Two steel posts of a patient table's lift need tying together, and the lift's electrics need a wall to hang on. One piece should do both.

Datum: floor, mid-plane and swivel axis, x toward the foot. The posts' inner faces are 170 mm either side of the mid-plane, and their front edges lie at x = -165. The posts stand on a steel plate at z = 70, and so will this piece. A leaning patient pushes the posts sideways with 7.7 kN at z = 438, and back with as much at z = 542.

The electrics face forward: three amplifiers, a relay, a contactor and a circuit board, all between z = 150 and 420. The frame gets its earth through the amplifiers' bases. The tallest stands 40 mm high, and a cover lies at x = -203. Leads up to 14 mm thick cross to the rear within 110 mm of the mid-plane, at z = 92 to 116. A moving ram passes at x = -135, and tilting parts dip to z = 495. Yearly need: 300.

Between cover and ram there are 68 mm, of which the contactor takes 40. I put the web's front face at x = -159, which leaves 4 mm before the contactor. At 12 mm thick its back is at x = -147, 12 mm from the ram. The front face also lies 6 mm behind the posts' edges, which gives the weld a corner.

It is S355 plate, laser cut, 340 mm wide to fill the gap, and it reaches from the base plate to z = 470. That ties the posts above the lower push and stays 25 mm under the tilting parts.

The leads get one slot of 240 x 46 mm with rounded corners. It leaves a leg 50 mm wide on each side, the weakest section. The couple is 7.7 x 0.104 = 0.8 kN m. Over legs 290 mm apart that is 2.8 kN each, or 5 MPa. Stiffness is never in doubt.

All the electrics' screws go into threads tapped in the plate, so there are no nuts to hold behind it. It's powder coated with the posts, but the threads are plugged and the three amplifiers' seats, 134 x 70 mm each, are masked: powder there would cut the frame off from earth.

The model, in CadQuery:

```python
"""Post web."""

import cadquery as cq

BOARD_HOLES = (100, 66)
AMPLIFIER_HOLES = 122
TABLE_CONTACTOR = (70, 45, 40)
RELAY = (90, 45, 38)
SWIVEL_PLATE_HALF = 195
SWIVEL_PLATE_Z = (50, 70)
POST_X = (-165, 60)
POST_T = 25
WEB_T = 12
WEB_TOP = 470
SIDES = (-1, 1)

# Screw places, as (y, z)
TABLE_BOARD = [(i * BOARD_HOLES[0] / 2, 380 + j * BOARD_HOLES[1] / 2) for i in SIDES for j in SIDES]
TABLE_AMPLIFIERS = [(y, 220 + s * AMPLIFIER_HOLES / 2) for y in (-90, 0, 90) for s in SIDES]
TABLE_RELAY = [(-105, 360 + s * (RELAY[0] / 2 + 6)) for s in SIDES]
TABLE_SWITCH = [(105, 360 + s * (TABLE_CONTACTOR[0] / 2 + 6)) for s in SIDES]

half = SWIVEL_PLATE_HALF - POST_T
back = cq.Plane.named("YZ", origin=(POST_X[0] + 6, 0, 0))

# cable way
cable_way = (
    cq.Workplane(back)
    .center(0, (82 + 128) / 2)
    .rect(240, 128 - 82)
    .extrude(WEB_T)
    .edges("|X")
    .fillet(20)
)

result = (
    cq.Workplane(back)
    .center(0, (SWIVEL_PLATE_Z[1] + WEB_TOP) / 2)
    .rect(2 * half, WEB_TOP - SWIVEL_PLATE_Z[1])
    .extrude(WEB_T)
    .cut(cable_way)
    .cut(cq.Workplane(back).pushPoints(TABLE_BOARD).circle(3 / 2).extrude(WEB_T))
    .cut(
        cq.Workplane(back)
        .pushPoints(TABLE_AMPLIFIERS + TABLE_RELAY + TABLE_SWITCH)
        .circle(4 / 2)
        .extrude(WEB_T)
    )
)
```
